- Drives the input gear of a robot's lift reducer from a servo motor.
- Mating gear: spur, module 2.5, 63 teeth, 20° pressure angle, 28 wide, case-hardened, its teeth thinned by 0.15. It drives a reducer of 249:1 at the base or 129:1 at the elbow. Shaft distance 110.
- Datum: the motor's flange face. The gear lies from 23 to 51. A fixed plate ends at 20.
- Motor shaft: 35 diameter, from a collar at 22 to its tip at 51, with a key 10 wide that stands 3 proud. The tip has an M10 centre thread, and a washer of 54 diameter is at hand.
- Torque: 57 N·m running, 140 N·m peak, both ways; up to about 2,700 rpm.
- Runs in a closed, greased room. The joint must not feel loose when it reverses.
- Two per robot, 60 a year.

The shaft distance fixes the tooth count: 2 x 110 / 2.5 − 63 = 25. At the pitch radius of 31.25 mm, 140 N·m is 4.5 kN on the teeth. Over 28 mm of contact that bends a tooth root with about 4,480 / (28 x 2.5 x 0.34) = 190 MPa, comfortable for case-hardened 16MnCr5, which also resists wear against a hard gear.

The pinion is 30 wide and runs from 22 to 52, so it covers the gear by 1 mm on each side. It also stands 1 mm past the shaft's tip, so the washer clamps the pinion against the collar and doesn't bottom on the shaft.

The keyway is 3.3 deep in the hub and leaves about 7 mm of steel under the teeth. Tooth thickness is reduced by 0.15 mm, as on the gear, so the pair has 0.3 mm of play, enough to turn freely. At the gear's pitch radius of 78.75 mm that is 0.22°, and behind a reducer of at least 129:1 it is under 0.002° at the joint, without a loose feel.

Turning, broaching and hobbing come before hardening. The bore is ground afterwards, because hardening moves it.

The part in CadQuery (millimetres):

```python
"""Lift pinion. z = 0 is its face on the motor's collar, 22 from the motor's flange face; +z points to the shaft's tip."""

from math import acos, cos, degrees, pi, radians, sin, tan
import cadquery as cq

LIFT_MOTOR = dict(shaft=35, key=(10, 3))


def polar(r, angle):
    return r * cos(radians(angle)), r * sin(radians(angle))


MODULE = 2.5
PINION_TEETH = 25
BACKLASH = 0.15
PINION_WIDTH = 30
KEYWAY_DEPTH = 3.3  # DIN 6885, in the hub


def spur(teeth):
    """Involute teeth of 20 degrees, one of them on +x."""
    pitch = MODULE * teeth / 2
    base, root, tip = pitch * cos(radians(20)), pitch - 1.25 * MODULE, pitch + MODULE
    involute = lambda r: tan(acos(min(base / r, 1))) - acos(min(base / r, 1))
    half = lambda r: degrees((pi * MODULE / 2 - BACKLASH) / (2 * pitch) + involute(pitch) - involute(r))
    radii = [root + (tip - root) * k / 4 for k in range(5)]
    sketch = cq.Workplane("XY").moveTo(*polar(root, -half(root)))
    for k in range(teeth):
        rising, falling = [[polar(r, 360 * k / teeth + way * half(r)) for r in radii] for way in (-1, 1)]
        if k > 0:
            sketch = sketch.lineTo(*rising[0])
        sketch = (
            sketch.spline(rising[1:], includeCurrent=True)
            .lineTo(*falling[-1])
            .spline(falling[-2::-1], includeCurrent=True)
        )
    return sketch.close()


def pinion_blank():
    r, tip = LIFT_MOTOR["shaft"] / 2, MODULE * (PINION_TEETH / 2 + 1)
    return cq.Workplane("XY").circle(tip).circle(r).extrude(PINION_WIDTH).edges("%CIRCLE").chamfer(0.5)


def make_lift_pinion():
    keyway = cq.Workplane("XY").box(
        LIFT_MOTOR["shaft"] / 2 + KEYWAY_DEPTH, LIFT_MOTOR["key"][0], PINION_WIDTH, centered=(False, True, False)
    )
    return spur(PINION_TEETH).extrude(PINION_WIDTH).intersect(pinion_blank()).cut(keyway)


result = make_lift_pinion()
```
